Beside a machine bed, an upright 12 mm plate holds one half of a light barrier, clear of the moving table. This part carries that plate from the bed's side wall. The wall is flat between 125 and 511 mm above the floor. Beside the arm it has a 25 mm cable hole, centred 25 mm from the arm's centreline and 345 mm above the floor, whose grommet has a lip 33 mm across. The plate's inner face stands 374 mm out from it, with its lower edge 490 mm above the floor, and offers at least 20 mm of width on either side of the arm's centreline. Someone may lean on the outer end with 500 N in any direction. It works indoors in metal dust, and 40 are needed a year.

Leaning along the bed is the worst case, because it bends a flat arm across its thickness. The arm climbs 120 mm between the middles of its ends, so the lever along it is √(374² + 120²) = 393 mm, and a root 70 mm tall is 70 × 374 / 393 = 67 mm deep square to the arm. In 12 mm plate, the stress is 500 × 393 / (67 × 12² / 6) = 122 MPa, just over half the yield of S235. In 8 mm plate it would be 275 MPa and the arm would stay bent. Leaning downwards gives only 21 MPa.

So the arm is one laser-cut 12 mm plate standing on edge, welded at both ends. Its root is centred 400 mm above the floor, well inside the flat wall. From there it rises to the holder and tapers to 60 mm, where the bending moment is small. The outer end starts level with the holder's lower edge, so its full height is there to weld on. It has no folds or holes, and no ledge where dust can lie deep.

The root's height makes room for its weld. With the root 25 mm lower, the grommet's lip would lie 25 − 12 / 2 − 33 / 2 = 2.5 mm from the arm's side, where the fillet needs about 6 mm. At 400 mm, there are √(19² + 20²) − 33 / 2 = 11 mm between the root's lower corner and the lip.

The model, in FreeCAD:

```python
"""Lug arm, about the middle of its root on the wall's face, LUG_ROOT_Z above the floor: x runs along the bed, y outward and z up."""

import FreeCAD as App
import Part
from FreeCAD import Vector

BED_HALF = 850
WALL = 12
LUG_Y = 1230
LUG_Z = 490
LUG_ROOT_Z = 400  # keeps the root's weld clear of the grommet


def make_lug_arm():
    reach, rise = LUG_Y - WALL / 2 - BED_HALF, LUG_Z - LUG_ROOT_Z
    points = [(0, -35), (reach, rise), (reach, rise + 60), (0, 35), (0, -35)]
    outline = Part.makePolygon([Vector(-WALL / 2, y, z) for y, z in points])
    return Part.Face(outline).extrude(Vector(WALL, 0, 0))


result = make_lug_arm()
Part.show(result)
```
